This is the removable flange that clamps a 380 mm circular saw blade to its arbor. It comes off at every blade change.

Measured from the blade's outer face:

- The blade is backed by a fixed flange 127 mm across.
- The arbor's 60 mm centring spigot stands out 4.4 mm.
- Two 6 mm drive pins stand out 6.4 mm, at 50 mm either side of the axis.
- One central M12 cap screw pulls the flange on.
- With the blade raised, the table's underside is 68 mm above the axis.
- It runs at 4,500 rpm with up to 70 N·m, and is braked hard at each stop. Neither may loosen the screw.
- The blade must be gripped evenly and run true.
- Wood dust settles on all faces.

Sixty are needed each year.

To grip evenly, the flange matches the fixed one behind the blade: 127 mm across. That leaves 4.5 mm under the raised table.

It is turned from C45, 14.4 mm thick. A recess of 60.2 mm fits over the spigot and centres the flange. It is 6.4 mm deep where the spigot stands out 4.4 mm, so the flange always lands on the blade and never on the arbor. The recess opens in the blade face, so both can be cut in one chucking and run true to each other. Behind it, 8 mm of metal carries the screw's head round a 13.5 mm hole.

The blade face is relieved 0.5 mm deep from the recess out to 107 mm across, which leaves a rim 10 mm wide to grip the blade. The screw pulls at the centre, so at 20 kN the flange dishes. With a face flat right in to the recess, its rim would lift a few hundredths of a millimetre and the blade would be held mostly round its bore. The relief is far deeper than the dishing, so only the rim bears. The holes for the drive pins end 106.6 mm across, just inside the rim.

Two 6.6 mm holes take the drive pins. The flange then turns with the blade, and neither cutting nor braking can drag it round under the screw's head. At 70 N·m each pin carries 700 N, or 25 MPa in shear. The holes go right through, so dust can be pushed out.

The part in CadQuery (millimetres):

```python
"""Main blade flange.

z runs outward along the arbor's axis from the middle of the blade's thickness; the blade's outer face is at z = 1.6.
"""

import cadquery as cq

CLEARANCE = {4: 4.5, 5: 5.5, 6: 6.6, 8: 9, 10: 11, 12: 13.5, 16: 17.5, 20: 22}  # ISO 273 medium
BLADE_BORE = 60
BLADE_FLANGE = 127
BLADE_PLATE = 3.2

MAIN_PINS = [(-50, 0), (50, 0)]
DRIVE_PIN = 6
GRIP_RIM, FACE_RELIEF = 10, 0.5  # only the rim bears on the blade, however the screw dishes the flange


def clamping_flange(flange, bore, pins):
    face, relieved = BLADE_PLATE / 2, flange - 2 * GRIP_RIM
    floor = face + FACE_RELIEF
    profile = [
        (bore + 0.2, floor),
        (relieved, floor),
        (relieved, face),
        (flange, face),
        (flange, 16),
        (CLEARANCE[12], 16),
        (CLEARANCE[12], 8),
        (bore + 0.2, 8),
    ]  # (diameter, z)
    inner_corners = [(relieved, floor), (bore + 0.2, 8)]  # these stay square

    body = (
        cq.Workplane("XZ")
        .polyline([(d / 2, z) for d, z in profile])
        .close()
        .revolve(360, (0, 0, 0), (0, 1, 0))
        .edges("%CIRCLE")
        .filter(lambda e: all(abs(e.radius() - d / 2) + abs(e.Center().z - z) > 0.01 for d, z in inner_corners))
        .chamfer(0.3)  # a chamfer of 0.5 would use up the relief's step
    )
    # pinned like the blade, so that neither cutting nor braking turns the end screw
    pin_holes = cq.Workplane("XY").pushPoints(pins).circle((DRIVE_PIN + 0.6) / 2).extrude(16)
    return body.cut(pin_holes)


result = clamping_flange(BLADE_FLANGE, BLADE_BORE, MAIN_PINS)
```
